Design the bracket that holds the lift motor on top of a pipetting head. Datum: centre line x; back of the head's front cover sheet y = 0, rear positive; top of the upright z = 0.

It rests on the upright, y 17.5 to 23.5, which has M2.5 threads at x = ±18.5, y = 20.5. The motor is a NEMA 8 with its lead screw pointing down at (4.5, 13): M2 threads on a 16 mm square, 15 mm pilot, 1.5 high. The cover sheet is fixed to the bracket by M2 screws at x = ±19, z = 2.5.

At the top of its travel the screw's nut, 13.2 mm across, comes up to z = 0. Two moving posts pass at x = ±23.2. A servo hangs to the left of the motor: its fixing at z = 5.3, as far back as y = 10.5, and its case at z = 9.5. A ribbon cable rises at y = 27. The motor weighs 54 g and thrusts 24 N at most. Quantity: 100 a year.

The space sets most of this piece: the posts limit it to 46.4 mm in width, and the servo to 5.3 mm in height. I use a 45 x 24.5 mm plate of 6061, 5 mm thick. That thickness also takes the sheet's M2 threads in the front edge, with 1.5 mm of metal above and below.

The pilot bore goes right through. It centres the motor at the top, and gives the nut room to rise into it from below instead of touching the plate.

The motor's screws come from underneath. Their heads are 2 mm high and sunk 2.3 mm. The rear two lie over the upright, so with sinks of just the heads' own height, one cut 0.1 mm shallow would tip the plate and the lead screw with it. 2.7 mm of metal stays under the motor's face, and the M2x5 screws reach 2.3 mm into the motor. The two screws into the upright go in from above, beside the motor.

Thrust is only 24 N over a short overhang, so no rib is needed. Milling gives a true bore and a flat seat, which keep the lead screw parallel to its guide.

CAD program (FreeCAD, mm):

```python
"""Z motor plate. The brief's y = 0 is y = 88.52 here, and its z = 0 is z = 172."""

import FreeCAD as App
import Part
from FreeCAD import Vector

BACK = Vector(0, 1, 0)
UP = Vector(0, 0, 1)
DOWN = Vector(0, 0, -1)
SIDES = (-1, 1)
THIN_SHEET = 1.52
NEMA8_HOLES = 16
NEMA8_PILOT = 15
MIRROR_Y = 87
HEAD_HALF = 22.5
MIRROR_BACK = MIRROR_Y + THIN_SHEET
Z_PLATE_Y = (106, 112)
Z_PLATE_TOP = 172
Z_MOTOR_Z = 177
Z_SCREW_AT = (4.5, 101.5)


class Screws:
    """Like screws: the way they are driven, the thickness they pass before their thread, and where their heads seat."""

    def __init__(self, spec, way, grip, at):
        self.spec = spec
        self.way = way
        self.grip = grip
        self.at = at

    @property
    def d(self):
        return float(self.spec.split("M")[1].split("x")[0])

    @property
    def length(self):
        return float(self.spec.split("x")[1])


def pattern(origin, across, along, z):
    """The corners of a rectangle at height z of a place."""
    return [origin + Vector(i * across / 2, j * along / 2, z) for i in SIDES for j in SIDES]


def drive_screws(spec, origin, across, along, grip):
    """Screws that go toward a motor's face or a nut's flange."""
    return Screws(spec, UP, grip, pattern(origin, across, along, -grip))


Z_MOTOR = Vector(*Z_SCREW_AT, Z_MOTOR_Z)
Z_TOP_SCREWS = Screws("ISO4762 M2.5x10", DOWN, Z_MOTOR_Z - Z_PLATE_TOP, [Vector(s * 18.5, sum(Z_PLATE_Y) / 2, Z_MOTOR_Z) for s in SIDES])
Z_MOTOR_SCREWS = drive_screws("ISO4762 M2x5", Z_MOTOR, NEMA8_HOLES, NEMA8_HOLES, 2.7)  # the heads end 0.3 clear of the upright
MIRROR_TOP_SCREWS = Screws("ISO7045 M2x5", BACK, THIN_SHEET, [Vector(s * 19, MIRROR_Y, (Z_PLATE_TOP + Z_MOTOR_Z) / 2) for s in SIDES])
PITCH = {1.6: 0.35, 2: 0.4, 2.5: 0.45, 3: 0.5, 4: 0.7}
CLEARANCE = {1.6: 1.8, 2: 2.2, 2.5: 2.8, 3: 3.4, 4: 4.5}
COUNTERBORE = {2: 4.3, 2.5: 5, 3: 6.5, 4: 8}
DRILL_POINT = 0.3  # of the diameter


def sink(body, points, way, *profile):
    """Cuts a round form at each point, from (diameter, depth) steps."""
    for p in points:
        for (d1, start), (d2, end) in zip(profile, profile[1:]):
            if start == end:
                continue
            base = p + way * start
            if d1 == d2:
                tool = Part.makeCylinder(d1 / 2, end - start, base, way)
            else:
                tool = Part.makeCone(d1 / 2, d2 / 2, end - start, base, way)
            body = body.cut(tool)
    return body


def clear_holes(body, screws, sunk=0):
    """Clearance holes, counterbored so deep."""
    d = CLEARANCE[screws.d]
    mouth = [(COUNTERBORE[screws.d], -sunk), (COUNTERBORE[screws.d], 0), (d, 0)] if sunk else [(d, 0)]
    return sink(body, screws.at, screws.way, *mouth, (d, screws.grip))


def thread_starts(screws):
    return [p + screws.way * screws.grip for p in screws.at]


def tap_depths(screws):
    """How deep a blind thread is tapped and drilled."""
    lead = 1.5 * PITCH[screws.d]
    tap = round(screws.length - screws.grip + lead + 0.05, 1)
    return tap, round(tap + lead + 0.1, 1)


def tapped_holes(body, screws):
    """Blind threads with room for the tap's lead and the drill's point."""
    d = screws.d
    pilot, (tap, drill) = d - PITCH[d], tap_depths(screws)
    return sink(body, thread_starts(screws), screws.way, (d, 0), (d, tap), (pilot, tap), (pilot, drill), (0, drill + DRILL_POINT * pilot))


def fit_holes(body, points, way, d, depth):
    """Holes with a lead-in."""
    return sink(body, points, way, (d + 0.6, 0), (d, 0.3), (d, depth))


thickness = Z_MOTOR_Z - Z_PLATE_TOP
plate = Part.makeBox(2 * HEAD_HALF, Z_PLATE_Y[1] + 1 - MIRROR_BACK, thickness, Vector(-HEAD_HALF, MIRROR_BACK, Z_PLATE_TOP))
plate = plate.makeFillet(1, [e for e in plate.Edges if e.BoundBox.ZLength > thickness / 2])
plate = fit_holes(plate, [Z_MOTOR], DOWN, NEMA8_PILOT, thickness)  # NEMA 8 face
plate = clear_holes(plate, Z_MOTOR_SCREWS, thickness - Z_MOTOR_SCREWS.grip)
plate = clear_holes(plate, Z_TOP_SCREWS)
plate = tapped_holes(plate, MIRROR_TOP_SCREWS)

result = plate.removeSplitter()
Part.show(result)
```
